Each of three saw heads moves up and down on a plate; one design must suit all. x runs from its centre line, z upwards from the datum level.

- Behind it: four guide blocks, centred at x ±80, z -58 and 30, each with M6 threads on a 35 x 35 square. In the same plane, a ball nut's bracket with M8 at x ±27, z -14.
- Two heads bolt to the front with M10 at x ±45, z -220 and -140. No screw head may stand proud of that face.
- The third bolts to the left edge, at x -120, with M10 at z -220, -175 and -130, 10 mm in front of the blocks.
- A head weighs about 60 kg, with its centre up to 140 mm from its mounting face.
- Travel: 45 down, 105 up. A fixed plate lies at z 190.

60 a year, in wood dust.

Both kinds of head fit one plate if the front and the left edge each have their own threads. Edge screws 10 mm in front of the blocks lie in the middle of a 20 mm plate, with 5 mm of metal on either side of the M10.

The plate is 240 mm wide, which puts its edge at x -120. It runs from z -255, just below the lowest head screws, to 75, so at full lift it stops 10 mm short of the fixed plate.

Sixteen M6 and two M8 screws sit in counterbores 9 mm deep. The front stays flat for the head, and 11 mm remains under the screw heads.

It is milled from 6061-T6 and weighs about 4 kg. Steel would add 8 kg to every lift and side move. The threads are 20 mm deep in the face and 23 in the edge, which suits steel screws in aluminium.

CAD program (build123d, mm):

```python
"""Slide. Here y is the height from the datum level, the brief's z; z runs forward from the face that lies on the guide blocks."""

from build123d import *

RIGHT = Vector(1, 0, 0)
UP = Vector(0, 0, 1)
DOWN = -UP
PITCH = {3: 0.5, 4: 0.7, 5: 0.8, 6: 1, 8: 1.25, 10: 1.5, 12: 1.75, 16: 2, 20: 2.5, 24: 3}
CLEAR = {3: 3.4, 4: 4.5, 5: 5.5, 6: 6.6, 8: 9, 10: 11, 12: 13.5, 16: 17.5}
THROUGH = 1200
GUIDE = {25: (23, 22, 6, 48, 84, 36, 35), 35: (34, 29, 8, 70, 112, 55, 50)}  # rail: width, height, screw; block: width, length, height, hole pitch
NUT_BOLTS = 54
BEAM_Z = 1380
SLIDE_W = 240
SLIDE_T = 20
LIFT_RAIL_X = 80
SLIDE_YS = (-255, 75)
LIFT_BLOCKS = (-58, 30)
LIFT_NUT = -14
ARBOR_Z = 1050
HEAD_BOLTS = (90, (110, 190))
EDGE_BOLTS = (110, 155, 200)


def pm(half, about=0):
    return about - half, about + half


def grid(xs, ys, zs):
    """Every point with one of these x, y and z."""
    xs, ys, zs = (v if isinstance(v, tuple) else (v,) for v in (xs, ys, zs))
    return [Vector(x, y, z) for x in xs for y in ys for z in zs]


def block(xs, ys, zs, mode=Mode.ADD, r=0, along=Axis.Z):
    """A box between two x, y and z; r rounds its edges along one axis."""
    with BuildPart(mode=Mode.PRIVATE) as box:
        with Locations((sum(xs) / 2, sum(ys) / 2, sum(zs) / 2)):
            Box(*(abs(b - a) for a, b in (xs, ys, zs)))
        if r:
            fillet(box.edges().filter_by(along), r)
    add(box.part, mode=mode)


def bosses(points, d, length, way=UP, mode=Mode.ADD):
    with Locations(*[Plane(point, z_dir=way) for point in points]):
        Cylinder(d / 2, length, align=(Align.CENTER, Align.CENTER, Align.MIN), mode=mode)


def holes(points, d, way=DOWN, depth=None):
    """Holes from these mouths, or through everything on their line."""
    if not depth:
        points, depth = [point - way * THROUGH for point in points], 2 * THROUGH
    bosses(points, d, depth, way, Mode.SUBTRACT)


def tapped(points, size, way=DOWN, depth=None):
    """Metric threads at their major diameter; a blind one is drilled three pitches deeper."""
    holes(points, size, way, depth)
    if depth:
        holes(points, round(size - PITCH[size] + 0.01, 1), way, depth + 3 * PITCH[size])


def block_screws(size, z, centres=((0, 0),)):
    half = GUIDE[size][6] / 2
    return [point for x, y in centres for point in grid(pm(half, x), pm(half, y), z)]


def lift_block_screws(z):
    return block_screws(25, z, [(x, y) for x in pm(LIFT_RAIL_X) for y in LIFT_BLOCKS])


def lift_nut_bolts(z):
    return grid(pm(NUT_BOLTS / 2), LIFT_NUT, z)


above_arbor = lambda heights: tuple(ARBOR_Z - BEAM_Z + z for z in heights)
with BuildPart() as slide:
    block(pm(SLIDE_W / 2), SLIDE_YS, (0, SLIDE_T))
    holes(lift_block_screws(0), CLEAR[6])
    holes(lift_block_screws(SLIDE_T), 11, depth=9)
    holes(lift_nut_bolts(0), CLEAR[8])
    holes(lift_nut_bolts(SLIDE_T), 15, depth=9)
    tapped(grid(pm(HEAD_BOLTS[0] / 2), above_arbor(HEAD_BOLTS[1]), 0), 10)
    tapped(grid(-SLIDE_W / 2, above_arbor(EDGE_BOLTS), SLIDE_T / 2), 10, RIGHT, 23)

result = slide.part
```
